- Senses whether a pool robot is moving. Drag at about 0.2 m/s lays it back 50°; when the robot halts, it must float upright by itself.
- It turns about a horizontal axis that runs radially out from the pump head's swivel. Distances are from the swivel.
- Pin: 5 mm, its knurled end reaching out to 98 mm; it turns with this part.
- Fixed bearing, 73.5 to 80.6 mm out: a sleeve 8.6 mm across with two opposite dogs, 65° wide, centred level with the pin's axis and reaching out to 6.9 mm from it. They should end the swing. Next to the head, 71.5 to 73.5 mm out, the bearing has a flange 20 mm across.
- Stop on the robot's cover, 104 to 112 mm out, top 2.5 mm below the axis: laid back, the part must catch on it with about 0.5 N; upright, it must pass over.
- The head's side is 70 mm out at axis height, and 47 mm from 30 mm higher.
- Chlorine, sun. 40,000 a year.

It has to rise without a spring, so it must be lighter than water: polypropylene. The blade has about 5,700 mm² and is 3.5 mm thick; its 20 cm³ lift with only some 0.02 N. Drag at 0.2 m/s is about 0.14 N, so laying it back is easy and rising is the critical half, to be tested in water.

The blade stands 117 mm high and widens toward the head above the wider part of its side, which puts area where the lever is long.

The hub is pressed onto the pin's knurled end with 0.07 mm of interference. Two dogs inside it, also 65° wide, meet those of the bearing and leave exactly 180 − 130 = 50° of swing, so the pin carries no torque.

At the outer end a flat cam lies 1 mm below the axis. Upright, it passes 1.5 mm above the stop; laid back, its edge dips 4.2 mm below the stop's top. The mould parts in the blade's plane, and one slide forms bore and dogs.

CAD program (CadQuery, mm):

```python
"""Paddle."""

import cadquery as cq

PADDLE_TILT, BLADE_T, HUB_D, HUB = 50, 3.5, 15, (-74, -82, -103, -111.5)
BLADE = [(-73, 0), (-111.5, 0), (-113.5, 87), (-94, 112), (-54, 117), (-53.5, 45), (-71.5, 37)]
CAM_UNDER = 1
SIDE_PIN = 5
SIDE_PIN_END = -98
BUSH_R = 4.3
DOG_R = 6.9
DOG_ANGLE = (180 - PADDLE_TILT) / 2


def outline(points, radii=()):
    """A sketch of a polygon with a radius at each corner that has one."""
    s = cq.Sketch().polygon([*points, points[0]])
    for point, r in zip(points, radii):
        if r > 0:
            s = s.vertices(cq.selectors.NearestToPointSelector((*point, 0))).fillet(r).reset()
    return s


def along_x(points, radii=(), angle=360):
    """Feature: a profile of (x, radius) revolved about x."""
    return cq.Workplane("XY").placeSketch(outline(points, radii)).revolve(angle, (0, 0, 0), (1, 0, 0))


def sector(r0, r1, a0, a1, x0, x1):
    """Feature: part of a ring about x, between two angles from +y."""
    ring = along_x([(x0, r0), (x1, r0), (x1, r1), (x0, r1)], angle=a1 - a0)
    return ring.rotate((0, 0, 0), (1, 0, 0), a0)


inner, step, end, tip = HUB

# two dogs in it meet the fixed bearing's
socket = along_x([(inner + 1, 0), (inner + 1, DOG_R + 0.3), (step + 1, DOG_R + 0.2), (step + 1, 0)])
for a in (0, 180):
    socket = socket.cut(
        sector(BUSH_R + 0.25, DOG_R + 1, a + PADDLE_TILT + DOG_ANGLE / 2, a + 180 - DOG_ANGLE / 2, step, inner - 0.5)
    )

blade = (
    cq.Workplane("XZ", origin=(0, BLADE_T / 2, 0))
    .placeSketch(outline(BLADE, (0, 0, 22, 30, 8, 3, 2)))
    .extrude(BLADE_T)
    .edges()
    .filter(lambda e: abs(abs(e.Center().y) - BLADE_T / 2) < 0.01 and e.Center().z > 1)
    .fillet(1.2)
)

hub = along_x(
    [
        (inner, 0),
        (inner, HUB_D / 2 + 1.8),
        (step, HUB_D / 2 + 1.8),
        (step - 1, HUB_D / 2),
        (end, HUB_D / 2),
        (end - 0.2, 0),
    ],
    (0, 0.5, 1, 0, 0.5),
)

clearance = cq.Workplane("XY", origin=(inner + 2, 0, -1)).rect(4, 10).extrude(HUB_D / 2 + 4)

cam = cq.Workplane(
    obj=cq.Solid.makeLoft(
        [
            cq.Wire.makePolygon(
                [
                    cq.Vector(end + 1, y, -CAM_UNDER + d),
                    cq.Vector(tip - 0.2 + d, y, -CAM_UNDER + d),
                    cq.Vector(tip - 0.2 + d, y, 3 - d),
                    cq.Vector(end + 1, y, 3 - d),
                ],
                close=True,
            )
            for y, d in ((-6.5, 0.1), (0, 0), (8, 0.12))
        ],
        True,
    )
)

bore = SIDE_PIN / 2 - 0.035
pin_hole = along_x(
    [(step + 1, 0), (step + 1, bore + 0.4), (step + 0.3, bore), (SIDE_PIN_END, bore), (SIDE_PIN_END, 0)]
)

result = blade.union(hub).cut(clearance).union(cam).cut(socket).cut(pin_hole)
```
